This is the floor of a gel blotter. Datum: centre of its top face, y to the rear.

- A 250 x 264 mm frame, 3 mm thick, covers the top. Four M4 x 12 screws pass through it at (±118.5, ±122).
- A wall stands against the front edge and another against the rear. Each has two M3 screws at x ±113.5, 5 mm below the top, entering up to 8 mm.
- Two M6 hand screws at (±115, 0) pull up with 125 N each. Their tips reach 7.7 to 19 mm below the top.
- Four stick-on feet, 20 mm across and 10 mm high, hold the underside off the bench at (±112, ±121).
- An electrode tab, 10 mm wide, runs forward under the frame from y -103.5 to -126 at x -87, its underside 2.5 mm down. It's potted in sealant to y -113. An M4 stud at (-87, -121) reaches 11.1 mm down into a 7 mm nut, 3.2 mm thick, which mustn't turn.

Rinse water must escape there. 300 a year.

The stud settles the thickness. It's live and reaches 11.1 mm down, so I take 12 mm acrylic, 250 x 264 mm, to keep its end inside. The hand screws' holes are tapped right through, which gives them 7.7 mm even at their shortest reach. Countersunk mouths help the screws start.

It's routed from sheet, then drilled and tapped in a jig. The edge holes are drilled 11 mm deep and pass the corner screws' holes with at least 1.5 mm of plastic between them, because they sit 5 mm further in.

For the tab I rout a channel 16 x 25 mm and 3.5 mm deep, which leaves 1 mm for sealant beneath it. A slot 7.2 mm wide goes down to 6 mm; the nut's flats bear on its sides, so the stud can be tightened from above. The nut's lower face is at 5.7 mm, just off the floor. Two 3 mm drains, 5.5 mm either side of the stud, go through to the underside.

The model, in FreeCAD:

```python
"""Base plate. Origin: centre of the underside, 12 mm below the brief's datum; z up, y to the rear."""

import FreeCAD as App
import Part
from FreeCAD import Vector

WIDTH, DEPTH, SLAB_T = 250, 264, 12
WALL_SCREW_X = 113.5
WALL_SCREW_Z = 7
EDGE_TAP, EDGE_DRILL = 9, 11  # depths of the wall screws' holes
FRAME_SCREW_X = 118.5
FRAME_SCREW_Y = 122
CLAMP_X = 115
ANODE = 207
NUT_SLOT_W = 7.2
ANODE_PIN = (-87, -121)  # the electrode's stud
JOGGLE = 3.5
CHANNEL_W = 16
CHANNEL_L = 25
CHANNEL_R = 3.5
NUT_SLOT_L, NUT_SLOT_H, NUT_SLOT_R = 15, 6, 3.5  # in the slab
DRAIN_D, DRAIN_X = 3, 5.5  # rinse water leaves the nut's slot through the slab
M3 = 3
M3_CORE = 2.5
M4 = 4
M4_CLEAR = 4.5
M6 = 6
M6_CLEAR = 6.6


def corners(x, y):
    return [(-x, -y), (x, -y), (x, y), (-x, y)]


FRAME_SCREWS = corners(FRAME_SCREW_X, FRAME_SCREW_Y)
CLAMPS = [(-CLAMP_X, 0), (CLAMP_X, 0)]
WALL_SCREWS = [(-WALL_SCREW_X, WALL_SCREW_Z), (WALL_SCREW_X, WALL_SCREW_Z)]
CHANNEL = (ANODE_PIN[0], -(ANODE + CHANNEL_L) / 2)
DRAINS = [(ANODE_PIN[0] + x, ANODE_PIN[1]) for x in (-DRAIN_X, DRAIN_X)]


def pocket(center, length, width, radius, depth):
    """Rounded rectangular pocket, open at the top of the slab."""
    middle = Vector(center[0], center[1], SLAB_T - depth)
    arcs = [
        Part.makeCircle(radius, middle + Vector(x, y, 0), Vector(0, 0, 1), start, start + 90)
        for (x, y), start in zip(corners(length / 2 - radius, width / 2 - radius), (180, 270, 0, 90))
    ]
    edges = []
    for i, arc in enumerate(arcs):
        edges.append(Part.makeLine(arcs[i - 1].Vertexes[-1].Point, arc.Vertexes[0].Point))
        edges.append(arc)
    return Part.Face(Part.Wire(edges)).extrude(Vector(0, 0, depth))


def hole(center, radius):
    """Hole through the slab."""
    return Part.makeCylinder(radius, SLAB_T + 2, Vector(center[0], center[1], -1))


plate = Part.makeBox(WIDTH, DEPTH, SLAB_T, Vector(-WIDTH / 2, -DEPTH / 2, 0))
plate = plate.cut(pocket(CHANNEL, CHANNEL_W, CHANNEL_L, CHANNEL_R, JOGGLE))
plate = plate.cut(pocket(ANODE_PIN, NUT_SLOT_L, NUT_SLOT_W, NUT_SLOT_R, NUT_SLOT_H))

holes = [hole(p, M4 / 2) for p in FRAME_SCREWS]
holes += [hole(p, M6 / 2) for p in CLAMPS]
holes.append(hole(ANODE_PIN, M4_CLEAR / 2))
holes += [hole(p, DRAIN_D / 2) for p in DRAINS]
for tool in holes:
    plate = plate.cut(tool)

# 90 degree countersinks
sink = (M6_CLEAR - M6) / 2
for x, y in CLAMPS:
    plate = plate.cut(Part.makeCone(M6 / 2, M6_CLEAR / 2, sink, Vector(x, y, SLAB_T - sink)))

for side in (-1, 1):
    inward = Vector(0, -side, 0)
    for x, z in WALL_SCREWS:
        start = Vector(x, side * DEPTH / 2, z)
        plate = plate.cut(Part.makeCylinder(M3 / 2, EDGE_TAP, start, inward))
        plate = plate.cut(Part.makeCylinder(M3_CORE / 2, EDGE_DRILL, start, inward))

result = plate.removeSplitter()
Part.show(result)
```
